This is the folding blade for the two rotors of a small quadcopter that turn anticlockwise, seen from above. Two blades make a rotor.

Each slips over a steel post, 3.2 mm across and 4.4 mm high, that stands 4.8 mm from the rotor's axis. The other blade's post is opposite, 9.6 mm away. A screw head, 4.4 mm across and 0.7 mm high, seats on the post's top. The blade must swing freely under it, so that spinning throws it open.

One rotor lifts 0.48 N in hover at about 6,000 rpm and 1.0 N at 8,700 rpm; the motor gives 12 mN m at most. The blade's tip must stay within 87 mm of the rotor's axis. Expect strikes on furniture and grass. We use 400,000 a year, and customers fit the spares themselves.

Strikes decide the material: PA6 bends where a stiffer plastic would snap. The blade is injection moulded, with the mould parted along its mean line.

The tip lies 64.5 mm from the pivot, so the rotor is 139 mm across. The widest chord, about 17 mm, is near mid-length. The blade's angle falls from 18° at 19 mm from the pivot to 9° near the tip, because the tip moves faster. It thins outward to 0.75 mm, with edges no thinner than 0.68 mm so that they fill.

The root is a 6.4 mm eye with a 3.4 mm bore. Its seat for the screw's head is 4.25 mm up; the post is 4.4 mm high, so 0.15 mm of play remains when the screw is tight.

At 8,700 rpm a blade of about 1 g, centred 31 mm from the axis, pulls with some 25 N. Across the eye's two 1.5 x 4 mm sides that is 2 MPa.

A raised letter A, 3 mm high and 0.2 mm proud, on the upper face 15 mm from the pivot tells the blade from its mirror image, which the other two rotors take. Customers fit the spares, and a blade on the wrong rotor pushes down instead of up, so that the quadcopter tips over at take-off. Mirrored, the letter would still read as an A, so the mirror image's designer is asked to leave it out and put a B of the same size in its place. The fitting instructions must show that the front right and rear left rotors take A, and the other two B.

CAD program (CadQuery, mm):

```python
"""Blade A. For the rotors that turn anticlockwise, seen from above.

The origin is on the pivot's axis, at the foot of the post, 4.8 mm from the rotor's axis; x points to the tip, z up.
"""

import math
import cadquery as cq

DRAFT = 2
PLAY = 0.2
LEAD_IN = 0.3
BLADE_POST = 3.2
BLADE_POST_HIGH = 4.4
ROOT_D, ROOT_HIGH, ROOT_WIDEST, BLADE_HEAD, EDGE = 6.4, 5.1, 3.4, (4.4, 0.7), 0.68
BLADE_ROWS = [
    (1.9, 2.0, 3.4, -2.0, 3.4, 1.9, 0),
    (5.5, 3.7, 4.2, -3.8, 2.6, 1.7, 0.1),
    (11, 6.1, 5.4, -6.3, 1.2, 1.3, 0.5),
    (19, 7.4, 5.6, -8.5, 0.3, 1.0, 0.8),
    (32, 7.4, 4.8, -9.1, 0.1, 0.85, 0.8),
    (47, 6.3, 3.9, -7.7, 0.9, 0.8, 0.6),
    (58, 5.0, 3.3, -5.2, 1.7, 0.75, 0.3),
    (64.5, 3.6, 3.0, -3.0, 2.2, 0.75, 0.15),
]
BLADE_TIP_R = 1.2
BLADE_SEAT = BLADE_POST_HIGH - 0.15  # end play under the screw's head
LETTER_X, LETTER_PROUD = 15, 0.2
LETTER = [
    [(-1.3, -1.5), (-0.75, -1.5), (0.275, 1.5), (-0.275, 1.5)],
    [(0.75, -1.5), (1.3, -1.5), (0.275, 1.5), (-0.275, 1.5)],
    [(-0.7, -0.7), (0.7, -0.7), (0.7, -0.2), (-0.7, -0.2)],
]  # the three strokes of an A, from its middle


def slope(degrees):
    return math.tan(math.radians(degrees))


def turned_about_z(profile):
    """Feature: a profile of points (radius, z), revolved about the z axis."""
    return cq.Workplane("XZ").polyline(profile).close().revolve(360, (0, 0, 0), (0, 1, 0))


def blade_section(row):
    x, y0, z0, y1, z1, thick, camber = row
    yc, zc = y0 + 0.45 * (y1 - y0), z0 + 0.45 * (z1 - z0) + camber
    edge, half = max(EDGE, thick - 1.0) / 2, thick / 2
    return (
        cq.Workplane("YZ", origin=(x, 0, 0))
        .spline([(y0, z0 + edge), (yc, zc + half), (y1, z1 + edge)])
        .lineTo(y1, z1 - edge)
        .spline([(yc, zc - half), (y0, z0 - edge)], includeCurrent=True)
        .close()
        .val()
    )


def letter(body):
    """Tells the blade from its mirror image, which needs a B: it follows the body's upper face and stands proud of it."""
    mark = cq.Workplane("XY")
    for stroke in LETTER:
        points = [(LETTER_X + x, y) for x, y in stroke]
        mark = mark.union(cq.Workplane("XY").polyline(points).close().extrude(ROOT_HIGH + 2))
    return mark.intersect(body.translate((0, 0, LETTER_PROUD)))


lean = slope(DRAFT)
blade = cq.Workplane(obj=cq.Solid.makeLoft([blade_section(row) for row in BLADE_ROWS]))
blade = blade.faces(">X").edges().sort(lambda e: e.Length())[:2].fillet(BLADE_TIP_R)

root = turned_about_z([
    (0, 0),
    (ROOT_D / 2 - ROOT_WIDEST * lean, 0),
    (ROOT_D / 2, ROOT_WIDEST),
    (ROOT_D / 2 - (ROOT_HIGH - ROOT_WIDEST) * lean, ROOT_HIGH),
    (0, ROOT_HIGH),
])

# the post's bore, with its lead-in below and the seat of the screw's head above
bore_r, head_r = (BLADE_POST + PLAY) / 2, (BLADE_HEAD[0] + PLAY) / 2
bore = turned_about_z([
    (0, 0),
    (bore_r + LEAD_IN, 0),
    (bore_r, LEAD_IN),
    (bore_r, BLADE_SEAT),
    (head_r, BLADE_SEAT),
    (head_r, ROOT_HIGH),
    (0, ROOT_HIGH),
])

blade = blade.union(root).cut(bore)
blade = blade.union(letter(blade))

result = blade
```
